Two servo drives stand side by side in the side box of a machine's iron base, and this part holds them and connects their metal backs to earth. It goes in through a door opening 400 mm wide and 370 mm high, whose middle is the datum, and rests on three bosses with M6 threads on the wall behind: two 158 mm up and 168 mm to either side, one on the middle line 160 mm down. Each drive weighs 2.2 kg, is 80 mm wide, 168 mm high and 170 mm deep, and has two M4 fixing points 156 mm apart on its upright middle line; the drives' middles are 130 mm apart and 40 mm up, their mains cables enter from below, the box stays under 40 °C, and 120 plates are needed a year.

Earthing decides the surface: paint would insulate the drives' backs, so the plate is galvanised sheet and stays bare. Its fixing alone would give the plate no sure way to earth: the base's bosses are painted, and only the threads of the three screws touch iron. So it has a tapped M5 hole for an earth wire to a bare spot on the base. Seen from the door, the hole is 90 mm to the left of the datum and 155 mm below it, under the drives, where its screw can be reached with them in place.

It is a flat blank, laser cut and tapped, with no bends. At 360 x 340 mm it passes straight through the door opening with 20 mm to spare at each side and 15 mm above and below. It reaches 126 mm below the drives, behind the mains cables.

Three screws hold it. Three bosses of a casting always touch a flat plate, while a fourth would have to be milled level with them.

The sheet is 3 mm thick, so that the drives' M4 screws find 3/0.7 = 4 turns of thread in the plate itself and need no nuts behind it. That is ample: with its weight about 85 mm out, a drive pulls on its upper screw with 2.2 x 9.81 x 85/156 = 12 N.

The part in OpenSCAD (millimetres):

```openscad
// Drive plate. x counts from the machine's middle and z from the floor;
// the middle of the door opening is at y = 0, z = 360, and the drives stand on the +x face.

$fn = 96;

BASE_X = 715;
BAY_X = 443;
WALL = 15;
ROOM_X = [BAY_X + WALL, BASE_X - WALL];
GEAR_PLATE_HALF = 180;
GEAR_PLATE_X = [ROOM_X[0] + 10, ROOM_X[0] + 13];
GEAR_PLATE_Z = [190, 530];
GEAR_PLATE_CORNER = 5;
DRIVES_Y = [-65, 65];
DRIVE_Z = [400 - 84, 400 + 84];

GEAR_PLATE_SCREWS = [[-168, 518], [168, 518], [0, 200]];  // y, z
GEAR_PLATE_CLEARANCE = 6.6;  // M6
DRIVE_SCREWS_Z = [DRIVE_Z[0] + 6, DRIVE_Z[1] - 6];
DRIVE_THREAD = 4;  // M4, tapped through the plate
EARTH_SCREW = [-90, 205];  // y, z
EARTH_THREAD = 5;  // M5, tapped through the plate, for the wire to bare iron

// A rectangle over the spans u and v, with rounded corners.
module oblong(u, v, radius) {
    offset(r = radius)
        offset(delta = -radius)
            translate([u[0], v[0]])
                square([u[1] - u[0], v[1] - v[0]]);
}

// Extrudes a (y, z) profile over a span of the X axis.
module prism_x(span) {
    translate([span[0], 0, 0])
        rotate([90, 0, 90])
            linear_extrude(height = span[1] - span[0])
                children();
}

prism_x(GEAR_PLATE_X)
    difference() {
        oblong([-GEAR_PLATE_HALF, GEAR_PLATE_HALF], GEAR_PLATE_Z, GEAR_PLATE_CORNER);

        // Clearance holes
        for (p = GEAR_PLATE_SCREWS)
            translate(p)
                circle(d = GEAR_PLATE_CLEARANCE);

        // Tapped holes
        for (y = DRIVES_Y, z = DRIVE_SCREWS_Z)
            translate([y, z])
                circle(d = DRIVE_THREAD);
        translate(EARTH_SCREW)
            circle(d = EARTH_THREAD);
    }
```
